To eject a pipette's tip, a thumb, often gloved, presses on this part with up to 30 N, and it rides 8 mm down on the button that carries it. Measured from the button's back edge, the seat is 15.2 mm long and 14 mm wide, narrows to 12.8 mm at the front, where its corners have a 5.5 mm radius, slopes 8° down that way and has side and front edges rounded by 0.9 mm; parallel to the push it has a slot at 2.8 mm, 2.6 mm long and 3.8 mm across, which opens 4.65 mm below the back edge into a hollow 6 mm wide, and at 10.5 mm a blind hole 2.42 mm across and 2.2 mm deep. We need 30,000 a year, which must stay on through daily use and wiping with 70% ethanol.

The push presses the pad flat onto its seat, so its fixings only have to keep it there. Polypropylene stands the ethanol and is springy enough for a snap fit; injection moulding forms pad, claws and peg in one piece.

The pad is 2 mm thick and stays 1 mm inside the button's outline, clear of the rounded edge. Its own top edge has a 1.3 mm radius, so nothing sharp meets the glove.

Two claws go through the slot and hook 0.4 mm under its sides. Each is 1.3 mm thick at the root and about 4.4 mm long, so snapping in strains it by 1.5 × 1.3 × 0.4 / 4.4² = 4%, once. The gap between them, at least 1.1 mm, gives both room to bend inward.

The hooks have about 0.15 mm of room below the button, so that they always click in. A 2.5 mm peg, 0.08 mm tight in the front hole, holds and locates the front. Claws and peg stand parallel to the push, not square to the slope, so all enter in one straight push.

The part in FreeCAD (millimetres):

```python
"""Ejector pad, placed as on the pipette: the button's back edge is at x = 12, z = 121.2, its front lies toward +x, and the push is along -z."""

import math
import FreeCAD as App
import Part
from FreeCAD import Vector

PLAY = 0.2
BAR_X, BUTTON_Z, BUTTON_T, BUTTON_X, BUTTON_SLOPE, PAD_T = (12, 18.5), 116.6, 4.6, 27.2, 8, 2
BUTTON_W = 14
PEG_X, PEG_D, PEG_L, CLAW_X, CLAW = 22.5, 2.5, 2, 14.8, (2.4, 3.7)  # the pad's peg and pair of claws
BARB = 0.45
DECK = App.Placement(Vector(BAR_X[0], 0, BUTTON_Z + BUTTON_T), App.Rotation(Vector(0, 1, 0), BUTTON_SLOPE))  # the button's sloping top


def button_plan(inset, shrink=0, z=0):
    """The pad's rounded outline at height z, with its sides moved in by shrink."""
    long, half = BUTTON_X - BAR_X[0] - inset, BUTTON_W / 2 - inset
    points = [Vector(inset, -half, z), Vector(long, 0.6 - half, z), Vector(long, half - 0.6, z), Vector(inset, half, z)]
    radii = [2, 5.5 - inset, 5.5 - inset, 2]
    normals = [(points[(i + 1) % 4] - points[i]).cross(Vector(0, 0, 1)).normalize() for i in range(4)]
    arcs = []
    for i in range(4):
        n1, n2 = normals[i - 1], normals[i]
        middle = n1 + n2
        centre = points[i] - middle * (radii[i] / (1 + n1.dot(n2)))
        middle.normalize()
        r = radii[i] - shrink
        arcs.append((centre + n1 * r, centre + middle * r, centre + n2 * r))
    edges = []
    for i in range(4):
        edges.append(Part.Arc(*arcs[i]).toShape())
        edges.append(Part.LineSegment(arcs[i][2], arcs[(i + 1) % 4][0]).toShape())
    return Part.Wire(edges)


def deck_z(x):
    return DECK.Base.z - (x - BAR_X[0]) * math.tan(math.radians(BUTTON_SLOPE))


half, root, catch = CLAW[1] / 2, deck_z(CLAW_X) + 0.5, BUTTON_Z - PLAY
claw = [(half - 1.3, root), (half - 1.2, catch - 1.5), (half - 0.2, catch - 1.5), (half + BARB, catch - 0.3), (half + BARB, catch), (half, catch), (half, root)]

taper = PAD_T * math.tan(math.radians(12))
pad = Part.makeLoft([button_plan(1), button_plan(1, taper, PAD_T)], True, True)
pad = pad.makeFillet(1.3, [e for e in pad.Edges if e.CenterOfMass.z > PAD_T - 0.01])
pad = pad.transformed(DECK.toMatrix())

# two claws hold it, and a tight peg locates its front
points = [Vector(CLAW_X - CLAW[0] / 2, y, z) for y, z in claw]
hook = Part.Face(Part.makePolygon(points + points[:1])).extrude(Vector(CLAW[0], 0, 0))
peg = Part.makeCylinder(PEG_D / 2, PEG_L + 0.5, Vector(PEG_X, 0, deck_z(PEG_X) - PEG_L))
pad = pad.multiFuse([hook, hook.mirror(Vector(0, 0, 0), Vector(0, 1, 0)), peg]).removeSplitter()

result = pad
Part.show(result)
```
